When our 200 kg robot is pushed up to a workbench, one part should touch the bench and pass the knock to the frame. Count on 1,000 N, at worst in the middle. The bench rail is 30 mm high, centred 685 above the floor.

From the waist axis, heights from the floor:

- Contact face: at least 200 ahead, to stay in front of the cabinet.
- Frame seats: 104 to each side, facing outward, with M6 threads 57 ahead at heights 779 and 801.
- Backing screws: M8, 108 to each side at height 666, pointing forward, tips 128 ahead.
- Skirt: lies between. Its front is 125 ahead at height 660, 101 at 710 and 90 at 760, where it rounds back to 83 ahead at 104 to each side. It has slots from height 761 to 903, open between 113 and 35 ahead where the seats are.

Painted surroundings, indoors, 50 a year.

The knock comes low and the threads are high, so I let the backing screws take most of the push, about 850 N, while the M6 screws take the rest and hold the part up. A U of 8 mm aluminium plate does both. It is cut flat by laser, bent twice at a 14 mm inner radius and painted.

The front bar stands 205 mm ahead and covers heights 660 to 712, more than the whole rail. With 1,000 N at its centre on a 216 mm span, bending is 54,000 N mm over 555 mm³, or 97 MPa. The alloy yields at about 190.

Each side has a heel, 128 mm ahead, that meets its M8 screw in the middle of the plate's thickness. From there the side climbs rearward a few millimetres clear of the skirt, enters the slot above height 769, and ends in a tab with two 6.6 mm holes.

The part in CadQuery (millimetres):

```python
"""Bumper."""

import math
import cadquery as cq

CLEAR = {2: 2.4, 2.5: 2.9, 3: 3.4, 4: 4.5, 5: 5.5, 6: 6.6, 8: 9}
BUMPER_HALF, BUMPER_FRONT, BUMPER_T, BUMPER_R, BUMPER_Z, BUMPER_SCREWS = 112, -205, 8, 14, (660, 712), [(-57, 779), (-57, 801)]
BUMPER_HEEL = -128
BUMPER_SIDE = [(BUMPER_HEEL, 660, 2), (BUMPER_HEEL, 672, 4), (-106, 710, 20), (-87, 762, 10), (-82, 769, 4), (-46, 769, 4), (-46, 811, 4), (-122, 811, 6)]


def make_bumper():
    """Meets the edge of the workbench."""
    inner, root = BUMPER_HALF - BUMPER_T - BUMPER_R, BUMPER_FRONT + BUMPER_T + BUMPER_R
    outer_r = BUMPER_R + BUMPER_T
    outer_mid, inner_mid = outer_r * math.sqrt(0.5), BUMPER_R * math.sqrt(0.5)

    # front plate with a quarter bend at each end
    front = (
        cq.Workplane("XY", origin=(0, 0, BUMPER_Z[0]))
        .moveTo(-BUMPER_HALF, root)
        .threePointArc((-inner - outer_mid, root - outer_mid), (-inner, BUMPER_FRONT))
        .lineTo(inner, BUMPER_FRONT)
        .threePointArc((inner + outer_mid, root - outer_mid), (BUMPER_HALF, root))
        .lineTo(BUMPER_HALF - BUMPER_T, root)
        .threePointArc((inner + inner_mid, root - inner_mid), (inner, BUMPER_FRONT + BUMPER_T))
        .lineTo(-inner, BUMPER_FRONT + BUMPER_T)
        .threePointArc((-inner - inner_mid, root - inner_mid), (-BUMPER_HALF + BUMPER_T, root))
        .close()
        .extrude(BUMPER_Z[1] - BUMPER_Z[0])
    )

    # side plate, each corner with its own radius
    corners = [(root, BUMPER_Z[0]), *[(y, z) for y, z, _ in BUMPER_SIDE], (root, BUMPER_Z[1])]
    side = (
        cq.Workplane("YZ", origin=(BUMPER_HALF - BUMPER_T, 0, 0))
        .polyline(corners)
        .close()
        .extrude(BUMPER_T)
    )
    for y, z, r in BUMPER_SIDE:
        corner = cq.selectors.NearestToPointSelector((BUMPER_HALF - BUMPER_T / 2, y, z))
        side = side.edges(corner).fillet(r)

    screws = (
        cq.Workplane("YZ")
        .pushPoints(BUMPER_SCREWS)
        .circle(CLEAR[6] / 2)
        .extrude(BUMPER_HALF, both=True)
    )
    return front.union(side).union(side.mirror("YZ")).cut(screws)


result = make_bumper()
```
